- Roof and rear wall of the cover over a motor on a robot's elbow.
- Datum: the motor's flange face and axis; x to the rear, y across, z up.
- Motor: 80 mm square to x = 126, then a round encoder, 53 mm across, to x = 150.
- Two flat side sheets, joined to this piece for good, have their inner faces at y = −47.7 and 42.3.
- Elbow casting: a flat seat at z = 42, from x = −10, where the casting rises above it, to x = 0, with M4 threads at x = −4.5, y = −13.2 and 12.8.
- Another cover's top lies below, at z = −72, back to x = 163; the two must not touch.
- Splash and dust; weight of the cover only.
- 400 a year.

One bent strip can be roof and rear wall together, so only the sides need welding. I use 1.5 mm DC01, 90 mm wide to fill the space between the side sheets.

The roof's inner face lies at z = 42, on the casting's seat, and clears the motor by 2 mm. It runs 9 mm forward over the seat, where two 4.5 mm holes take the M4 screws. The rear wall drops at x = 156, which leaves 4.5 mm behind the encoder. Below the motor's axis it steps out to x = 175 and ends at z = −70, 2 mm above the level of the lower cover's top. That makes three bends, all square, with an inside radius of 1.5 mm.

The holes are cut in the flat by the laser. Powder coating comes after welding.

The model, in CadQuery:

```python
"""Cover 4 hood. The axes run as in the brief, but the origin lies 100 mm behind the motor's flange face, 78.8 mm to the +y side of its axis and 126.1 mm below it."""

import cadquery as cq

SHEET = 1.5
BEND_R = 1.5
CLEAR = {3: 3.4, 4: 4.5, 5: 5.5, 6: 6.6, 8: 9, 10: 11, 12: 13.5}
COVER_4 = [(75, 56), (75, 121), (56, 121), (56, 169.6), (-109, 169.6)]
COVER_4_Y = (-128, -35)
COVER_4_TAPS = [(-104.5, -92), (-104.5, -66)]

start, end = COVER_4_Y[0] + SHEET, COVER_4_Y[1] - SHEET

# The inner face of the sheet, one thickness below and behind the outer one
inside = [
    (COVER_4[0][0] - SHEET, COVER_4[0][1]),
    *[(x - SHEET, z - SHEET) for x, z in COVER_4[1:-1]],
    (COVER_4[-1][0], COVER_4[-1][1] - SHEET),
]

hood = (
    cq.Workplane("XZ", origin=(0, start, 0))
    .polyline(COVER_4 + inside[::-1])
    .close()
    .extrude(start - end)
)

# Bends: BEND_R in the hollow of each, BEND_R + SHEET around it
hollows = [inside[1], COVER_4[2], inside[3]]
backs = [COVER_4[1], inside[2], COVER_4[3]]
for corners, r in ((hollows, BEND_R), (backs, BEND_R + SHEET)):
    for x, z in corners:
        corner = cq.selectors.NearestToPointSelector((x, (start + end) / 2, z))
        hood = hood.edges("|Y").edges(corner).fillet(r)

# Clearance holes for the screws in the top
holes = (
    cq.Workplane("XY", origin=(0, 0, 160))
    .pushPoints(COVER_4_TAPS)
    .circle(CLEAR[4] / 2)
    .extrude(15)
)

result = hood.cut(holes)
```
